A four-pole servomotor needs sheets for a stator stack 60 mm long. The stack is bonded into a housing bore of 50.08 mm, and a rotor of 25.1 mm diameter turns inside it at up to 4,000 rpm. Six coils, one on each tooth, have 155 turns of 0.36 mm wire and are wound in place through the slot mouths, over liners 0.25 mm thick. The motor gives 0.8 Nm continuously and 2.8 Nm at peak. With 120 sheets in each motor and 600 motors a year, 72,000 sheets are needed.

At 72,000 sheets a year a progressive die pays for itself. The strip is M400-50A, 0.5 mm thick, coated with bonding varnish so that the stack needs no rivets or welds. At 4,000 rpm and two pole pairs the field alternates at only 133 Hz, so thinner sheet isn't needed.

The outside is 50 mm. The 26 mm bore leaves an air gap of 0.45 mm. The teeth are 6.6 mm wide with parallel sides. The ring behind the slots is at least 3.6 mm deep, a little over half a tooth, because a tooth's flux splits two ways there.

Each slot has about 81 mm² for two coil sides with 2 x 155 x 0.102 = 32 mm² of copper. That leaves room for liner, wedge and winding needle. The mouth is 2.4 mm wide, and the slot's inner corners have 0.5 mm radii.

CAD program (OpenSCAD, mm):

```openscad
// Lamination.

$fn = 192;

STATOR_D = 50;
STATOR_BORE = 26;
LAMINATION_T = 0.5;
SLOTS = 6;
TOOTH_W = 6.6;
SLOT_MOUTH = 2.4;
SLOT_R = 0.5;
TIP_END = 13.9;
TIP_ROOT = 14.6;
TOOTH_ROOT = 21;
SLOT_FLOOR = 21.4;
eps = 0.01;

function turn_xy(point, angle) = [
    cos(angle) * point[0] - sin(angle) * point[1],
    sin(angle) * point[0] + cos(angle) * point[1]
];

SLOT_ANGLE = 180 / SLOTS;
SLOT_SIDE = [
    [TIP_END, -SLOT_MOUTH / 2],
    for (u = [TIP_ROOT, TOOTH_ROOT]) turn_xy([u, TOOTH_W / 2], -SLOT_ANGLE)
];
SLOT = [
    each SLOT_SIDE,
    [SLOT_FLOOR, 0],
    for (i = [len(SLOT_SIDE) - 1 : -1 : 0]) [SLOT_SIDE[i][0], -SLOT_SIDE[i][1]]
];  // the slot on +x

module slot() {
    // rounded corners, but sharp ones at the mouth
    hull() {
        offset(r = SLOT_R) offset(delta = -SLOT_R) polygon(SLOT);
        translate([TIP_END, -SLOT_MOUTH / 2]) square([eps, SLOT_MOUTH]);
    }
    translate([0, -SLOT_MOUTH / 2]) square([TIP_ROOT, SLOT_MOUTH]);
}

module slots() {
    for (i = [0 : SLOTS - 1])
        rotate(SLOT_ANGLE + i * 360 / SLOTS) slot();
}

linear_extrude(LAMINATION_T)
    difference() {
        circle(d = STATOR_D);
        circle(d = STATOR_BORE);
        slots();
    }
```
